A small optical switch reads a notch in a turning disc and so tells a camera drive where its pan axis stands. This part holds the switch from above, between two posts with M3 threads, 36 mm apart and level at the top. The switch is 17 mm long and 9 wide, and hangs under the middle by two M2 screws 11 mm apart on the line of the posts. Its slot leaves the disc about 1 mm above and below.

Above the posts' tops, an arm sweeps past at 7.5 mm. A moving belt passes 10 mm to one side of the line between the posts. The switch weighs 3 g, so the hardest load is a finger at assembly, say 10 N. We need 4,000 a year, for damp indoor air.

All four screws lie on one line and one level, so a flat strip does the job, cut by laser with no bends. Stainless steel needs no coating in damp air.

It is 9 mm wide, like the switch, which keeps its edge 5.5 mm from the belt. It is 46 mm long, so 5 mm remains beyond each post's centre. Thickness follows from the finger: at 1 mm, 10 N in the middle of the 36 mm span bends it by 10 x 36³ / (48 x 193,000 x 0.75) = 0.07 mm, well inside the 1 mm that the disc has in the slot.

The holes are 3.4 and 2.4 mm, plain clearance for M3 and M2. Their play lets the switch be set square to the disc before the screws are tightened. The corners are rounded by 0.5 mm.

The part in CadQuery (millimetres):

```python
"""Sensor strip."""

import cadquery as cq

M2_CLEAR, M3_CLEAR = 2.4, 3.4
SENSOR_POST_Y = 18
STRIP_W, STRIP_L, STRIP_T = 9, 46, 1
SWITCH_SCREW_Y = 5.5

strip = (
    cq.Workplane("XY")
    .box(STRIP_W, STRIP_L, STRIP_T, centered=(True, True, False))
    .edges("|Z")
    .fillet(0.5)
)
strip = (
    strip.faces(">Z")
    .workplane(origin=(0, 0, STRIP_T))
    .pushPoints([(0, -SENSOR_POST_Y), (0, SENSOR_POST_Y)])
    .hole(M3_CLEAR)
)
strip = (
    strip.faces(">Z")
    .workplane(origin=(0, 0, STRIP_T))
    .pushPoints([(0, -SWITCH_SCREW_Y), (0, SWITCH_SCREW_Y)])
    .hole(M2_CLEAR)
)

result = strip
```
